Each long side of a robot station's welded base needs a closing wall that also takes the forks of a hand pallet truck. Measured from the base's front lower corner, the wall meets the ends of four box beams, 80 wide and 160 high, centred 40, 580, 980 and 1260 mm back; a deck lies on top of them. The underside is 93 mm above the floor. Two forks, each 160 wide, 85 high when lowered and 540 over all, come in centred 580 mm back and lift the 420 kg station. A pallet stop is held by two M10 screws, 1258 and 1284 mm back and 30 mm up, and brings up to 2000 N along the wall and 800 N down. Hands and feet meet the edges, and the deburring tumbler takes only 300 mm. We need 200 a year.

The wall is a flat 8 mm plate of S235, 1300 long and 160 high, so it closes the beam ends and welds to beams and deck without a bend.

Lowered forks would pass under the plain edge with only 8 mm to spare. Two notches, 200 wide and 40 high, raise that to 48 mm and keep the forks from sliding along the base. They lie 280 to 480 and 680 to 880 mm back, between the beams, and leave at least 10 mm beside each fork. Even if one fork took the whole station, each of its two notch edges would bear only 420 × 9.81 / 2 = 2060 N. The notches' upper corners have a 10 mm radius.

The 8 mm thickness takes the M10 threads directly, so no nuts are needed behind the plate, where the rear beam closes the space. Laser cutting gives the outline. The piece is too long for the tumbler, so a chamfer pass breaks its edges on both faces before welding and coating.

CAD program (CadQuery, mm):

```python
"""Skirt. x runs back along the station, with its zero 780 behind the base's front, and y up from the base's underside."""

import cadquery as cq

BASE_FRONT = -780
BASE_TOP = 265
BASE_REAR = 520
DECK_T, SKIRT_T = 12, 8
BEAM_H = 160
BASE_BOTTOM = BASE_TOP - DECK_T - BEAM_H
FORK_Y, FORK_W, FORK_H = (-400, 0), 200, 40  # openings for a hand truck's forks
STOP_Y = 422
STOP_Z = 123
STOP_M = 10
STOP_SCREWS = (56, 82)

SKIRT_SCREWS = [(STOP_Y + y, STOP_Z - BASE_BOTTOM) for y in STOP_SCREWS]

forks = (
    cq.Workplane("XY")
    .pushPoints([(y, 0) for y in FORK_Y])
    .rect(FORK_W, 2 * FORK_H)
    .extrude(SKIRT_T)
    .edges("|Z")
    .fillet(10)
)

skirt = (
    cq.Workplane("XY")
    .moveTo(BASE_FRONT, 0)
    .lineTo(BASE_REAR, 0)
    .lineTo(BASE_REAR, BEAM_H)
    .lineTo(BASE_FRONT, BEAM_H)
    .close()
    .extrude(SKIRT_T)
    .cut(forks)
)
screws = cq.Workplane("XY").pushPoints(SKIRT_SCREWS).circle(STOP_M / 2).extrude(SKIRT_T)
skirt = skirt.cut(screws)

result = skirt
```
